- Job: close the front end of a linear guide rail, so that its guide block can't run off while the slide's drive is out for service.
- Datum: an M4 thread, 11 mm deep, in the upright face where the rail ends.
- Below: a floor 8 mm under the thread, reaching 11 mm forward of the face.
- Rail: 15 mm wide, centred over the thread, from 6 to 18.5 mm above it.
- Guide block: 34 mm wide, its underside 10.5 mm above the thread; hardened steel with plastic end caps and wipers.
- Room: a bearing block stands 10 mm to the inboard side. A plate passes 30 mm above.
- Load: a block pushed against it by hand, about 50 N.
- Indoors, clean and dry.
- 80 a year.

The stop has to catch a guide block without hurting its end cap, so I mill it from acetal, which is far softer than metal.

It is 11 mm thick, flush with the end of the floor. It rests on that floor, 8 mm below the screw, so one M4 screw is enough: the flat foot keeps it from turning. The top lies 16 mm above the screw. That overlaps the block by 5.5 mm in height and stays below the rail's top.

Inboard it ends 9 mm from the screw, 1 mm short of the bearing block. Outboard it reaches 22 mm, past the guide block's edge at 17 mm. The hole is a plain 4.5 mm clearance hole. The corners have a 2 mm radius.

The part in CadQuery (millimetres):

```python
"""Front stop. The origin is on the screw's axis at mid-thickness, so the face with the thread is at y = 5.5; x points outboard and z up."""

import cadquery as cq

CLEARANCE = {3: 3.4, 4: 4.5, 5: 5.5, 6: 6.6, 8: 9}
FLOOR_Z = 10
FRONT_STOP_T, FRONT_STOP_Z = 11, 18

result = (
    cq.Workplane("XY", origin=(-9, 0, FLOOR_Z - FRONT_STOP_Z))
    .box(22 + 9, FRONT_STOP_T, 16 - (FLOOR_Z - FRONT_STOP_Z), centered=(False, True, False))
    .edges("|Y")
    .fillet(2)
    .faces("<Y")
    .workplane(origin=(0, 0, 0))
    .hole(CLEARANCE[4])
)
```
